Between each wheel shaft of a stunt car and its gear sits a hub that must carry the drive yet let go when the wheel is stopped dead or lands hard.

Distances run inboard from a shoulder on the steel shaft.

- Shaft: 5.8 mm round up to the shoulder, a hexagon 5 mm across flats from 0 to 8.9 mm, its last 1 mm tapered, then 4.8 mm round. A clip's face stands at 11.3 mm.
- Gear, nylon: a 9.6 mm bore from 0 to 1.7 mm turns on the hub. From 1.7 to 5.2 mm it has a pocket 25.6 mm across, with twelve notches in its wall. These are blunt Vs, 2.6 mm wide at the wall, that reach a radius of 13.65 mm, with flanks at 35° to the tangent. One notch is centred 15° from a line through the axis, the rest every 30°.
- Beyond 5.6 mm the room is 11.2 mm across.
- Carry 0.42 N m either way; slip at about 0.6 N m, repeatedly.
- It stands idle for months and must not lose its grip.
- The joint is greased. 400,000 a year.

The spring, the cams and the shaft drive can be one acetal moulding: acetal springs back well and slides on nylon.

Two spokes, 5 mm wide, carry a ring that is slit opposite each other. That makes four curved arms, 2.5 mm thick and 3.4 mm wide, each with a nose near its free end. To slip, a nose must climb 0.7 mm out of its notch. At 0.6 N m each nose passes 0.6 / (4 x 0.0132) = 11 N. The slip torque depends on friction, so it has to be proven by test.

At rest the noses just fill the notches. The arms are then almost unloaded and do not creep in storage. Fillets of 1 mm ease the spokes' corners.

The hub's barrel is 9.4 mm across for the gear's bore, and 11.2 mm long, which leaves 0.1 mm to the clip when its end is level with the shoulder. The chamfer's mouth is 6.2 mm across, so the hub can also go 0.2 mm over the shoulder: 0.3 mm of end play in all. Its hexagon is 0.04 mm under the shaft's, so there is no rattle in the drive. The inner part of the bore is round and wider, and a chamfer at the outer end guides the shaft in.

CAD program (CadQuery, mm):

```python
"""Clutch hub. z runs outboard: the shaft's shoulder is at z = 50.9, and the brief's distances run down from there. Four curved arms on two spokes. At rest their noses just fill the gear's notches, so that the arms do not creep."""

import math
import cadquery as cq

DRAFT = 0.6  # degrees, on the barrel's inboard part and the round bore
HEX_FROM = 42
HEX_TO = 50.9
JOURNAL = 6
SHAFT_HEX = 5
HEX_LEAD = 1
CLIP_T = 0.7
CLIP_AT = 38.9
PRESS = 0.04  # across the hexagon's flats; the hub is also trapped between shoulder and clip
STAGE_Z = [(38.1, 41.1), (41.4, 45.3), (45.7, 50.7)]  # faces of the drive's three gear wheels; the last is this hub's gear
WEB = 1.5
CLUTCH_HUB, CLUTCH_END = 9.4, CLIP_AT + CLIP_T + 0.1
NOTCHES = 12
NOTCH_R = 13.65
NOTCH_SLOPE = 35
ARM_R, ARM_T, ARM_GAP, ARM_SPOKE, NOSE_R, NOSE_W = 12.6, 2.5, 1.6, 5, 13.5, 4  # each nose climbs 0.7 out of its notch: greased, the four slip at about 0.6 N m


def lean(height, draft=DRAFT):
    return abs(height) * math.tan(math.radians(draft))


def turned(points):
    """Revolves a profile of (radius, z) about z."""
    return cq.Workplane("XZ").polyline(points).close().revolve(360, (0, 0, 0), (0, 1, 0))


WEB_Z = STAGE_Z[2][1] - WEB  # the floor of the gear's pocket


def detent(width, apex):
    """A blunt V on +x: a notch of the clutch, or a nose."""
    side = apex - width / 2 * math.tan(math.radians(NOTCH_SLOPE))
    return [(ARM_R - 1, -width / 2), (side, -width / 2), (apex, 0), (side, width / 2), (ARM_R - 1, width / 2)]


inner, outer, first = CLUTCH_END, HEX_TO, 180 / NOTCHES
root = STAGE_Z[2][0]
thickness = WEB_Z - 0.1 - root
plane = cq.Workplane("XY", origin=(0, 0, root))

nose = plane.polyline(detent(NOSE_W, NOTCH_R + 0.03)).close().extrude(thickness)
nose = nose.intersect(plane.circle(NOSE_R).extrude(thickness))
spider = plane.circle(ARM_R).circle(ARM_R - ARM_T).extrude(thickness)
for angle in (first, 180 - first, 180 + first, -first):
    spider = spider.union(nose.rotate((0, 0, 0), (0, 0, 1), angle))
spider = (
    spider.cut(plane.rect(2 * NOSE_R, ARM_GAP).extrude(thickness))
    .union(plane.rect(ARM_SPOKE, 2 * ARM_R - ARM_T).extrude(thickness))
    .edges("|Z")
    .filter(lambda e: abs(abs(e.Center().x) - ARM_SPOKE / 2) < 0.01)
    .fillet(1)
)

barrel = turned([
    (0, inner),
    (CLUTCH_HUB / 2, inner),
    (CLUTCH_HUB / 2 + lean(root - inner), root),
    (CLUTCH_HUB / 2, root),
    (CLUTCH_HUB / 2, outer),
    (0, outer),
])
hexagon = (
    cq.Workplane("XY", origin=(0, 0, inner))
    .polygon(6, 2 * (SHAFT_HEX - PRESS) / math.sqrt(3))
    .extrude(outer - inner)
)
bore_end = HEX_FROM + HEX_LEAD
bore = turned([
    (0, inner),
    (JOURNAL / 2 + lean(bore_end - inner), inner),
    (JOURNAL / 2, bore_end),
    (0, bore_end),
])
lead_in = turned([(0, outer), (JOURNAL / 2 + 0.1, outer), (0, outer - JOURNAL / 2 - 0.1)])

result = spider.union(barrel).cut(hexagon).cut(bore).cut(lead_in)
```
